In a press tool's tapping unit this spindle holds an M8 x 1 forming tap, turns it with 3 N m and moves it 1 mm a turn, 10.8 mm in all. Heights count from the underside of the gear case: a nut, threaded M14 x 1 and fitted from below, reaches from 3.5 to 28.5 mm; the driving gear, with a 12 mm bore and two opposite keys 3.9 mm wide and 9.2 mm apart, from 34 to 58 mm; and the cover ends at 69 mm with a 13 mm hole. The tap is 70 mm long, with 12 mm of thread, a 6.2 mm shank and a 5 mm square on its last 8 mm, and its tip is at -6 mm when lowest; it is changed from below with the spindle wound down by hand from above, oil mist surrounds it, and 12 spindles are needed a year.

One piece does three jobs: it holds the tap, screws through the nut and slides in the gear. It is turned and threaded from 42CrMo4, then nitrided, because thread and stem rub every stroke.

The M14 x 1 thread is only 7.5 mm long, and lies from 11.5 to 19 mm when lowest. After 10.8 mm of travel it stands 1.3 mm out of the top of the 25 mm nut, still 4.2 mm below the gear, and 6.2 mm of it stay engaged. The 12.4 mm nose below it passes through the nut's thread, so the nut can go on from below.

The 11.96 mm stem is 39 mm long and stays in the gear's keys over the whole travel. Its keyways run out at an 8.9 mm neck, which passes between the keys, so the spindle enters from below.

The socket is 58 mm deep: it reaches the tap's square and leaves just the tap's thread outside. There the neck carries the torque round a 6.2 mm bore, at 16 x 3,000 x 8.9/(π x (8.9⁴ - 6.2⁴)) = 28 MPa. An M3 set screw in the nose keeps the tap in. An 8 mm hexagon on top stands 11 mm above the cover for winding.

CAD program (build123d, mm):

```python
"""M8 spindle. Tap holder, pitch screw and sliding stem in one. By its hexagon it is wound down out of the nut, to change the tap.
z = 0 is the nose's lower end, 6 mm above the underside of the gear case when lowest."""

import math
from types import SimpleNamespace as Table
from build123d import *

UP = (Align.CENTER, Align.CENTER, Align.MIN)
CENTRE = [(0, 0)]


def polar(radius, angle, at=(0, 0)):
    return at[0] + radius * math.cos(math.radians(angle)), at[1] + radius * math.sin(math.radians(angle))


def heading(a, b):
    return math.degrees(math.atan2(b[1] - a[1], b[0] - a[0]))


def facing(x, y, z, angle):
    """A place on an upright face; its z axis points out of the face, at this angle from +x."""
    return Pos(x, y, z) * Rot(0, 0, angle) * Rot(0, 90, 0)


def station(number, offset=(0, 0)):
    return PILOT_X + offset[0], FIRST_Y - number * FEED + offset[1]


PLAY = 0.04
FEED, FIRST_Y, PILOT_X = 16.75, 125, 24
SMALL = (-9.25, 3.25)  # the M3 hole of the stamped part, from its M8 hole
TAPS = [Table(at=station(6), d=8, pitch=1, length=70, thread=12, shank=6.2, square=5, square_l=8, proud=12, teeth=27),
        Table(at=station(8, SMALL), d=3, pitch=0.5, length=46, thread=9, shank=4, square=3.2, square_l=6, proud=11, teeth=18)]
SPINDLE_L = 74
SPINDLE_D = 8.9
SPINDLE_HEX = 8
HEX_L = 13
CENTRE_HOLE_D = 2.5
NOSE_D, NOSE_L, PITCH_SCREW_D, PITCH_SCREW_L, STEM_D, STEM_L = 12.4, 5.5, 14, 7.5, 12, 39
KEYWAY_W = 4
KEYWAY_DEPTH = 1.5
STEM_Z = NOSE_L + PITCH_SCREW_L


def outline(points, radius=0, grow=0):
    """A polygon, grown all round; a third number at a corner is its own radius."""
    with BuildSketch(mode=Mode.PRIVATE) as sketch:
        Polygon(*[p[:2] for p in points], align=None)
        if grow:
            offset(amount=grow, kind=Kind.INTERSECTION)
        if radius:
            fillet(sketch.vertices(), radius)
        for x, y, r in (p for p in points if len(p) == 3):
            fillet(sketch.vertices().sort_by_distance((x, y, 0))[0], r)
    return sketch.sketch


def slot(a, b, width):
    with BuildSketch(mode=Mode.PRIVATE) as sketch:
        with Locations(((a[0] + b[0]) / 2, (a[1] + b[1]) / 2)):
            SlotCenterToCenter(math.dist(a, b), width, rotation=heading(a, b))
    return sketch.sketch


def hexagon(flats):
    return outline([polar(flats / math.sqrt(3), 30 + 60 * k) for k in range(6)])


def pad(sketch, z0, z1, mode=Mode.ADD):
    extrude(sketch.moved(Pos(0, 0, z0)), z1 - z0, dir=(0, 0, 1), mode=mode)


def cut(sketch, z0, z1):
    pad(sketch, z0, z1, Mode.SUBTRACT)


def holes(places, d, z0, z1):
    with Locations(*[(x, y, min(z0, z1)) for x, y in places]):
        Cylinder(d / 2, abs(z1 - z0), align=UP, mode=Mode.SUBTRACT)


def side_hole(place, d, depth):
    with Locations(place * Pos(0, 0, -depth)):
        Cylinder(d / 2, depth, align=UP, mode=Mode.SUBTRACT)


def turned(*profile, mode=Mode.ADD):
    """Revolves a profile of (diameter, z) that is closed along the axis."""
    points = [(0, profile[0][1]), *[(d / 2, z) for d, z in profile if d], (0, profile[-1][1])]
    revolve(Plane.XZ * outline(points), Axis.Z, mode=mode)


def rod(d, z0, z1, low=0, high=0):
    """The profile of one diameter, with a chamfer at either end."""
    return list(dict.fromkeys([(d - 2 * low, z0), (d, z0 + low), (d, z1 - high), (d - 2 * high, z1)]))


def squared(d, flats):
    """A circle with four flats."""
    with BuildSketch(mode=Mode.PRIVATE) as sketch:
        Circle(d / 2)
        Rectangle(flats, flats, mode=Mode.INTERSECT)
    return sketch.sketch


def keyway(side):
    floor = Plane((0, side * (STEM_D / 2 - KEYWAY_DEPTH), STEM_Z), x_dir=(0, 0, 1), z_dir=(0, side, 0))
    return floor * slot((KEYWAY_W / 2 + 0.5, 0), (STEM_L + 1, 0), KEYWAY_W)


def square_socket(tap):
    return squared(tap.shank, 1.05 * tap.square)


def spindle_profile():
    return (rod(NOSE_D, 0, NOSE_L, low=0.3) + rod(PITCH_SCREW_D, NOSE_L, STEM_Z, 0.6, 0.6)
            + rod(STEM_D - PLAY, STEM_Z, STEM_Z + STEM_L, high=0.6) + rod(SPINDLE_D, STEM_Z + STEM_L, SPINDLE_L, high=0.6))


tap = TAPS[0]

socket = tap.length - tap.proud
with BuildPart() as spindle:
    turned(*spindle_profile())
    with BuildSketch(Plane.XY.offset(SPINDLE_L - HEX_L)):
        Circle(SPINDLE_D)
        add(hexagon(SPINDLE_HEX - PLAY), mode=Mode.SUBTRACT)
    extrude(amount=HEX_L, mode=Mode.SUBTRACT)
    for side in (-1, 1):
        extrude(keyway(side), KEYWAY_W, mode=Mode.SUBTRACT)
    holes(CENTRE, tap.shank, 0, socket - tap.square_l + 1)
    cut(square_socket(tap), 0, socket)
    turned((0, SPINDLE_L - CENTRE_HOLE_D * math.sqrt(3) / 2), (CENTRE_HOLE_D, SPINDLE_L), mode=Mode.SUBTRACT)
    side_hole(facing(NOSE_D / 2, 0, NOSE_L / 2, 0), 3, NOSE_D / 2)  # M3 set screw

result = spindle.part
```
